Please design the large gear of a 2.7 to 1 reduction between an air motor and a worm shaft. The pinion will be cut to match your teeth; its axis lies 37 mm from yours.

The worm shaft offers a 14 mm seat, 12 mm long, between a shoulder and a circlip, with a 5 × 5 × 10 round-ended key. The housing leaves a round room 58 mm across about the gear's axis. The motor gives at most 3 N m, so the gear passes 8.1 N m, in both directions, at about 100 rpm. It runs packed in grease. We build 40 gearboxes a year.

Centres of 37 mm and a ratio of 2.7 leave few tooth counts. Module 2 gives 10 and 27 teeth, and a 10-tooth pinion is undercut. Module 0.5 gives 40 and 108, with half the tooth thickness. Module 1 gives 20 and 54, so this gear has 54 teeth. Its 56 mm tip circle clears the room by 1 mm all round.

The tooth force is 8.1 / 0.027 = 300 N. Over the full 12 mm width that is about 300 / (12 × 1 × 0.4) = 63 MPa at the root. The key is the harder spot: 8.1 / 0.007 = 1,160 N on about 12 mm², or 95 MPa. 42CrMo4 takes both.

The blank is turned, the teeth hobbed and the keyway cut through. Faces are flat, with no hub, since shoulder and circlip locate it. Each tooth is 0.06 mm thin for backlash, and both bore mouths are chamfered for assembly.

CAD program (FreeCAD, mm):

```python
"""Spur gear."""

import math
import FreeCAD as App
import Part
from FreeCAD import Vector

Z = Vector(0, 0, 1)
LEAD_IN = 0.5  # chamfer on the mouths of the bore
SPUR_MODULE = 1
SPUR_GEAR = 54
SPUR_FACE = 12
SPUR_BORE = 14
SPUR_KEY = (5, 5, 10)
SPUR_PLAY = 0.06


def block(x0, x1, y0, y1, z0, z1):
    return Part.makeBox(x1 - x0, y1 - y0, z1 - z0, Vector(x0, y0, z0))


def seat(d, depth, spot, way):
    """A bore that fits, with its lead-in."""
    drill = Part.makeCylinder(d / 2, depth, spot, way)
    taper = Part.makeCone(d / 2 + LEAD_IN, d / 2, LEAD_IN, spot, way)
    return drill, taper


def key_floor(d, key):
    return d / 2 - 0.6 * key[1]


def keyway_top(d, key):
    return key_floor(d, key) + key[1] + 0.2


def involute(module, teeth, play, corner=0.4):
    """The section of a gear of 20 degrees, with a tooth on +x. corner is the height of the fillet at its root, in modules."""
    pitch, slope = module * teeth / 2, math.tan(math.radians(20))
    base, root, tip = pitch * math.cos(math.radians(20)), pitch - 1.25 * module, pitch + module

    def half(r):
        lean = math.acos(min(base / r, 1))
        return math.degrees((math.pi * module / 2 - play) / 2 / pitch + slope - math.radians(20) - math.tan(lean) + lean)

    def at(r, angle):
        return Vector(r * math.cos(math.radians(angle)), r * math.sin(math.radians(angle)), 0)

    foot = root + corner * module
    middle = (foot + tip) / 2
    gap = half(foot) + math.degrees((corner - 0.05) * module / root)
    edges = []
    for k in range(teeth):
        turn = 360 * k / teeth
        low = [at(r, turn - half(r)) for r in (foot, middle, tip)]
        high = [at(r, turn + half(r)) for r in (tip, middle, foot)]
        start, end = at(root, turn - gap), at(root, turn + gap)
        following = at(root, turn + 360 / teeth - gap)
        edges += [
            Part.LineSegment(start, low[0]).toShape(),
            Part.Arc(*low).toShape(),
            Part.Arc(low[2], at(tip, turn), high[0]).toShape(),
            Part.Arc(*high).toShape(),
            Part.LineSegment(high[2], end).toShape(),
            Part.LineSegment(end, following).toShape(),
        ]
    return Part.Face(Part.Wire(edges))


gear = involute(SPUR_MODULE, SPUR_GEAR, SPUR_PLAY).extrude(Z * SPUR_FACE)
# The bore goes through in one piece, with a lead-in at each end
drill, taper = seat(SPUR_BORE, SPUR_FACE, Vector(0, 0, 0), Z)
far_taper = seat(SPUR_BORE, SPUR_FACE, Vector(0, 0, SPUR_FACE), -Z)[1]
for tool in (drill, taper, far_taper):
    gear = gear.cut(tool)
gear = gear.cut(block(0, keyway_top(SPUR_BORE, SPUR_KEY), -SPUR_KEY[0] / 2, SPUR_KEY[0] / 2, 0, SPUR_FACE))

result = gear
Part.show(result)
```
